In the nose of a sealed tube on an underwater vehicle sits a 3 W LED. This part carries it, leads its heat to the wet tube and backs the lamp's window. Positions are from the tube's mouth, plus being forward.

- Tube: aluminium, with a 31 mm bore from −17.5 to a shoulder at −24, where it narrows to 30.
- A threaded bezel presses on the part at −16. From there forward the bezel's bore is 27 mm.
- Window: 26.85 mm across, its back at +7. Water pushes it on to this part with 860 N.
- LED: on a 20 mm star with two M2 screws 18 mm apart. Its 23 mm optic reaches 11.7 mm ahead of the star's back and must not touch the window.
- Two wires leave to the rear, under a notch in the star 8.5 mm from the centre and 60° round from a screw.
- 120 a year; dry air inside.

Heat and window load both run from front to rear through this part, so one aluminium tube with a floor does both jobs. I turn it from 6061 bar.

A 30.9 mm rim, from −24 to −16, sits on the tube's shoulder and is bonded there with thermal adhesive. The bezel clamps it. A 26.9 mm stem runs forward to +7 and gives the window a ring to rest on. The front cavity is 23.6 mm wide and clears the optic. Its floor lies at −5, so the optic ends 0.3 mm behind the window.

The floor is 4 mm thick, for the two M2 screws, with a 5 mm hole for the wires. Behind it I bore out 24 mm to save weight. The thinnest wall is then 1.45 mm, or 116 mm². The window presses it with 7 MPa, and 3 W warm its 7 mm length by only 3 × 0.007 / (167 × 0.000116) = 1 K.

CAD program (build123d, mm):

```python
"""Heat plug. Carries the LED, backs the window and passes the heat to the tube."""

from math import cos, radians, sin
from build123d import *

EDGE = 0.3  # broken edges and lead-ins
POD_SEAT = 24
CAP_THREAD = 32
CAP_PITCH = 1
SPIGOT_L = 16
POD_BORE = CAP_THREAD - CAP_PITCH
RIM_D = POD_BORE - 0.1
BEZEL_L = 15
LAMP_BORE = 27
WINDOW_Z = 7
LED_Z = -5
LED_SCREWS = 18
LED_HOLE = 5
CAVITY_D = 23.6
PLUG_BORE = 24
PLUG_FLOOR = 4
PLUG_OUTSIDE = [(RIM_D, -POD_SEAT, 0.15), (RIM_D, -SPIGOT_L, EDGE), (LAMP_BORE - 0.1, -SPIGOT_L), (LAMP_BORE - 0.1, WINDOW_Z, EDGE)]


def polar(r, angle):
    return r * cos(radians(angle)), r * sin(radians(angle))


LED_WIRE = polar(8.5, 60)  # under a notch of the star


def chamfered(outline):
    """A turned outline as radii and places from the axis round to the axis, with its chamfers worked in."""
    rows = [(0, outline[0][1]), *outline, (0, outline[-1][1])]
    spots = [Vector(row[0] / 2, row[1]) for row in rows]
    points = []
    for k, row in enumerate(rows):
        points += [spots[k] + (spots[n] - spots[k]).normalized() * row[2] for n in (k - 1, k + 1)] if len(row) > 2 else [spots[k]]
    return [(p.X, p.Y) for p in points]


def half_section(outline):
    with BuildSketch(Plane.XZ) as sketch:
        with BuildLine():
            Polyline(chamfered(outline), close=True)
        make_face()
    return sketch.sketch


def discs(d, plane=Plane.XY, spots=((0, 0),), bore=0):
    with BuildSketch(plane) as sketch:
        with Locations(*spots):
            Circle(d / 2)
            if bore:
                Circle(bore / 2, mode=Mode.SUBTRACT)
    return sketch.sketch


def level(z):
    return Plane.XY.offset(z)


with BuildPart() as part:
    revolve(half_section(PLUG_OUTSIDE), Axis.Z)
    extrude(discs(CAVITY_D, level(LED_Z)), BEZEL_L, mode=Mode.SUBTRACT)
    extrude(discs(PLUG_BORE, level(LED_Z - PLUG_FLOOR)), -POD_SEAT, mode=Mode.SUBTRACT)
    with GridLocations(LED_SCREWS, 0, 2, 1):
        Hole(1)
    with Locations(LED_WIRE):
        Hole(LED_HOLE / 2)

result = part.part
```
